Each foot of a patient in our stepping trainer is strapped to a plate that a powered leg carries. Design that plate, 400 a year.

The datum is on its underside, above the middle of the bar that carries it; y points to the toes. The bar is 20 mm thick along y. It runs across under the plate from the outer edge, 57.5 mm from the middle, to 51.5 mm on the other side, and also stands 28 mm up against the plate's outer side.

Shoes are up to 300 mm long and 105 mm wide. Two straps, 38 mm wide, hold the heel and the forefoot. Their wire loops come on tabs with two 4 mm rivets each, with round heads 2.4 mm high at both ends: at y −26 and −17, 27 mm up, and at y 132, 26 and 17 mm up, on both sides.

A patient may put 1,000 N on the ball of the foot, at y 130.

The ball of the foot is 120 mm ahead of the bar's edge, which makes 120 N m. A flat 3 mm plate, 115 mm wide, would see about 700 MPa and fold. With a wall turned up on each side it becomes a channel, and the stress falls to 120,000 / 1,890 = 64 MPa. Mild steel sheet then does.

The walls are 34 mm high. They also keep the shoe from sliding off sideways, take the rivets of the strap loops in 4.2 mm holes, and give the bar a side to be welded to. Between them is 109 mm, but round rivet heads inside would leave only 109 − 2 × 2.4 = 104.2 mm at the forefoot, 0.8 mm too little for the widest shoe. So the four forefoot holes have a 90° countersink, 7 mm across, on the inside, cut in the flat blank, and their rivets are cut shorter and closed flush in it. The widest shoe then has 109 − 105 = 4 mm to spare.

They run only from y −34 to 176, where there is load to carry. Beyond them the floor goes on flat, 101 mm wide, to 300 mm in all, with a 42 mm radius at each heel corner and 18 mm at the toe. One laser-cut blank, four countersinks and two folds make it. Tumbling takes the edges off.

The part in build123d (millimetres):

```python
"""Footplate."""

from math import cos, radians, sin
from build123d import *

RIVET_HOLE = 4.2
RIVET_SUNK = 7  # across the forefoot holes' countersinks, where the rivets are closed flush to clear the shoe


def polar(radius, angle, about=(0, 0)):
    return (about[0] + radius * cos(radians(angle)), about[1] + radius * sin(radians(angle)))


FOOT_T, FOOT_W, HEEL, TOE = 3, 115, -84, 216
FOOT_WALL = (-34, 176, 34)  # rear, front, high
RING_OFF = 2.1
RING_RIVETS = (10, 19)
HEEL_STRAP_Z = 27
TOE_STRAP_Y = 132
HEEL_RING, TOE_RING = (FOOT_WALL[0] - RING_OFF, HEEL_STRAP_Z), (TOE_STRAP_Y, FOOT_WALL[2] + RING_OFF)


def outline(points, radius):
    """A polygon with rounded corners; radius is one for all, or one for each corner."""
    radii = radius if isinstance(radius, (list, tuple)) else [radius] * len(points)
    with BuildSketch() as shape:
        with BuildLine():
            Polyline(*points, close=True)
        make_face()
        for point, r in zip(points, radii):
            if r:
                fillet(shape.vertices().sort_by_distance((*point, 0))[0], r)
    return shape.sketch if shape.face().normal_at().Z > 0 else Sketch([-shape.face()])


def band(start, heading, moves, thick):
    """The edge of a folded or rolled strip; positive angles turn left."""
    at, sides = start, ([], [])
    for move in moves:
        if isinstance(move, tuple):
            angle, radius = move
            hand = 1 if angle > 0 else -1
            centre = polar(radius, heading + 90 * hand, at)
            for edges, off in zip(sides, (thick / 2, -thick / 2)):
                edges.append(Edge.make_three_point_arc(*(polar(radius - hand * off, heading - 90 * hand + angle * f, centre) for f in (0, 0.5, 1))))
            heading += angle
            at = polar(radius, heading - 90 * hand, centre)
        else:
            end = polar(move, heading, at)
            for edges, off in zip(sides, (thick / 2, -thick / 2)):
                edges.append(Edge.make_line(polar(off, heading + 90, at), polar(off, heading + 90, end)))
            at = end
    ends = [Edge.make_line(sides[0][k] @ t, sides[1][k] @ t) for k, t in ((0, 0), (-1, 1))]
    face = Face(Wire([*sides[0], *sides[1], *ends]))
    return face if face.normal_at().Z > 0 else -face


def holes(plane, points, d, length=200):
    """Holes square to a plane that reach half their length to each side of it."""
    with Locations(*[plane * Pos(*p) for p in points]):
        Cylinder(d / 2, length, mode=Mode.SUBTRACT)


def across(shape, thick, mode=Mode.ADD):
    """A plate that stands across x, centred on it, from its outline in y and z."""
    extrude(Plane.YZ * shape, thick / 2, both=True, mode=mode)


(rear, front, high), r, half = FOOT_WALL, 1.5 * FOOT_T, FOOT_W / 2 - 2 * FOOT_T - 1
wall = high - 2 * FOOT_T
with BuildPart() as plate:
    channel = band((-(FOOT_W - FOOT_T) / 2, high), -90, [wall, (90, r), FOOT_W - 4 * FOOT_T, (90, r), wall], FOOT_T)
    extrude(Plane.XZ * channel, TOE, both=True)
    across(outline([(rear, 0), (rear, high), (front, high), (front, 0)], [0, 4, 8, 0]), 2 * FOOT_W, Mode.INTERSECT)
    extrude(outline([(-half, HEEL), (half, HEEL), (half, TOE), (-half, TOE)], [42, 42, 18, 18]), FOOT_T)
    holes(Plane.YZ, [polar(at, way, ring) for at in RING_RIVETS for way, ring in ((0, HEEL_RING), (-90, TOE_RING))], RIVET_HOLE)
    with Locations(*[Pos(s * (FOOT_W / 2 - FOOT_T), *polar(at, -90, TOE_RING)) * Rot(0, s * 90, 0) for s in (-1, 1) for at in RING_RIVETS]):
        Cone(RIVET_SUNK / 2, 0, RIVET_SUNK / 2, align=(Align.CENTER, Align.CENTER, Align.MIN), mode=Mode.SUBTRACT)  # 90°, from the wall's inside

result = plate.part
```
